Each front motor housing of a drone has three downward lamps. Design the piece that brings their red light out through the housing's cover and keeps large drops off the lamps.

The cover is 3 mm thick. It has three 6.6 mm holes on a 27 mm radius from the motor axis, at −25°, 0° and 25°. The lamp board lies parallel to the cover, 3 mm above its inner face, with a lamp over each hole. Each lamp needs a space 5 mm across and 1.5 mm high. A lip on the cover limits the space inside to a radius of 31 mm.

The light should also be seen from the side, below the cover. There is no load beyond vibration. Expect light rain and sun. We need 100 a year.

Three separate lenses would mean three small pieces to hold. I join them with a curved bar, 7.6 mm wide and 3 mm thick, that fills the gap between cover and board. The bar is wider than the 6.6 mm holes, so the piece is trapped without glue or screws.

Three 6 mm studs pass through the cover with 0.3 mm of play all round. They stand 2.5 mm proud, and their ends are rounded by 2.5 mm, so light also leaves sideways. On the board's side, each lamp has a pocket 5.6 mm across and 1.6 mm deep.

The bar's outer edge lies at 27 + 3.8 = 30.8 mm, just inside the cover's lip.

Clear resin tinted red is printed in one piece. At 100 a year a mould would not pay. The play means the joint sheds drops but does not seal.

The part in CadQuery (millimetres):

```python
"""Red lens."""

import math
import cadquery as cq

COVER_T = 3
LAMP_R, LAMP_STEP, LAMP_D, LENS_W, LENS_T = 27, 25, 6, 7.6, 3
LAMPS = [(LAMP_R * math.cos(math.radians(a)), LAMP_R * math.sin(math.radians(a))) for a in (-LAMP_STEP, 0, LAMP_STEP)]


def make_lens():
    r_in, r_out = LAMP_R - LENS_W / 2, LAMP_R + LENS_W / 2
    c, s = math.cos(math.radians(LAMP_STEP)), math.sin(math.radians(LAMP_STEP))
    lens = (
        cq.Workplane("XY")
        .moveTo(r_in * c, -r_in * s)
        .threePointArc((r_in, 0), (r_in * c, r_in * s))
        .tangentArcPoint((r_out * c, r_out * s), relative=False)
        .threePointArc((r_out, 0), (r_out * c, -r_out * s))
        .tangentArcPoint((r_in * c, -r_in * s), relative=False)
        .close()
        .extrude(LENS_T)
    )
    studs = (
        cq.Workplane("XY")
        .pushPoints(LAMPS)
        .circle(LAMP_D / 2)
        .extrude(-(COVER_T + 2.5))
        .faces("<Z")
        .edges()
        .fillet(2.5)
    )
    return (
        lens.union(studs)
        .faces(">Z")
        .workplane(origin=(0, 0, LENS_T))
        .pushPoints(LAMPS)
        .circle(2.8)
        .cutBlind(-1.6)  # room for a lamp
    )


result = make_lens()
```
